- Takes the torque of a strain wave gear to one ear of a robot arm's elbow yoke, and is that side's journal. Heights are along the axis from the joint's middle.
- Gear output: face at 56 mm, bore 26 mm, eight M8 threads on a 40 mm circle.
- Bearing 70 × 90 × 10 mm at 58 mm; seal 75 × 90 × 5 mm at 69 mm. Both are in the drum first, and no press force may pass through the balls.
- Ear: from 82 to 100 mm, bore 91 mm, outer radius 67 mm, twelve M6 threads on a 114 mm circle.
- A screw on the axis, inside the gear, is tightened after this part is in.
- Torque: 281 N m mean, 459 N m peak.
- Rain and dust outside, grease inside.
- 20 a year.

The screws into the gear settle the material. To hold 459 N m by friction of 0.15, eight M8 screws on a 20 mm radius need 19 kN each. Under a 13 mm head over a 9 mm hole that is about 277 MPa, the yield of 6061. So the cap is 7075-T6.

These diameters must share one axis, so they are turned in one chucking:

- a 25.98 mm spigot that centres the gear
- a 69.97 mm journal, which slides into the bearing with 0.03 mm for retaining compound
- a 75 mm land for the seal
- a 90.88 mm pilot in the ear
- a 131 mm flange, 11 mm thick, with sunk M6 heads

From outside, a 55 mm recess reaches down to a 14 mm web that carries the eight screws. A 20 mm hole through the web lets a key reach the gear's inner screw. A push-in plug then closes the recess.

The part in CadQuery (millimetres):

```python
"""Elbow drive cap."""

import cadquery as cq

CLEAR = {3: 3.4, 4: 4.5, 5: 5.5, 6: 6.6, 8: 9, 10: 11}  # ISO 273 medium
COUNTERBORE = {3: 6.5, 4: 8.5, 5: 9.5, 6: 11, 8: 14}
WIDE_SLIP = 0.12
CENTRED = 0.02  # off the pilots that centre a strain wave gear; each is turned to suit its measured bore
BOND = 0.03  # off a journal that slides into a seated bearing: the gap for its retaining compound
LEAD_IN = 0.5
half, m = 80, 5
boss, boss_bolts, boss_m = 52, 40, 8
bore, outer, wide = 70, 90, 10  # bearing
ear, ear_t = 67, 18
cap_t, cap_bolts, cap_screws, cap_m = 11, 114, 12, 6
BOSS_SCREWS = 8
EAR_GAP = 2
SEAL_T = 5
BOSS_SPIGOT = 5


def section(*corners):
    """The half section of a turned piece through (diameter, z); a third number chamfers that corner."""
    points, cut = [cq.Vector(c[0] / 2, c[1]) for c in corners], []
    for k, (corner, p) in enumerate(zip(corners, points)):
        neighbours = points[k - 1], points[(k + 1) % len(points)]
        cut += [p + (q - p).normalized() * corner[2] for q in neighbours] if len(corner) > 2 else [p]
    return cq.Workplane("XZ").polyline(cut).close()


# Heights along the joint's axis: the bearing, the flexspline's boss, the ear's two faces and the cap's top
bearing_z = half - m - 1 - SEAL_T - 1 - wide
boss_z = bearing_z - 2
ear_z = half + EAR_GAP
cap_z = ear_z + ear_t
top = cap_z + cap_t

plug_d = {6: 42, 8: 55, 10: 68}[boss_m]
spigot, eye, nose = boss / 2 - CENTRED, boss / 2 - 6, boss_z - BOSS_SPIGOT

# A cap's outside, from its journal past the seal's land and the pilot in the ear to the flange
trunnion = [
    (bore - BOND, bearing_z, LEAD_IN),
    (bore - BOND, bearing_z + wide),
    (bore + 5, bearing_z + wide, LEAD_IN),
    (bore + 5, ear_z),
    (outer + 1 - WIDE_SLIP, ear_z, LEAD_IN),
    (outer + 1 - WIDE_SLIP, cap_z),
    (2 * ear - 3, cap_z, LEAD_IN),
    (2 * ear - 3, top, 1),
]

result = (
    section(
        (eye, nose, LEAD_IN),
        (spigot, nose, LEAD_IN),
        (spigot, boss_z),
        (boss + 2, boss_z, LEAD_IN),
        (boss + 2, bearing_z),
        *trunnion,
        (plug_d, top, LEAD_IN),
        (plug_d, boss_z + 14),
        (eye, boss_z + 14),
    )
    .revolve(360, (0, 0, 0), (0, 1, 0))
    .copyWorkplane(cq.Workplane("XY", origin=(0, 0, boss_z)))
    .polarArray(boss_bolts / 2, 0, 360, BOSS_SCREWS)
    .circle(CLEAR[boss_m] / 2)
    .cutBlind(14)
    .copyWorkplane(cq.Workplane("XY", origin=(0, 0, top)))
    .polarArray(cap_bolts / 2, 180 / cap_screws, 360, cap_screws)
    .cboreHole(CLEAR[cap_m], COUNTERBORE[cap_m], cap_m, cap_t)
)
```
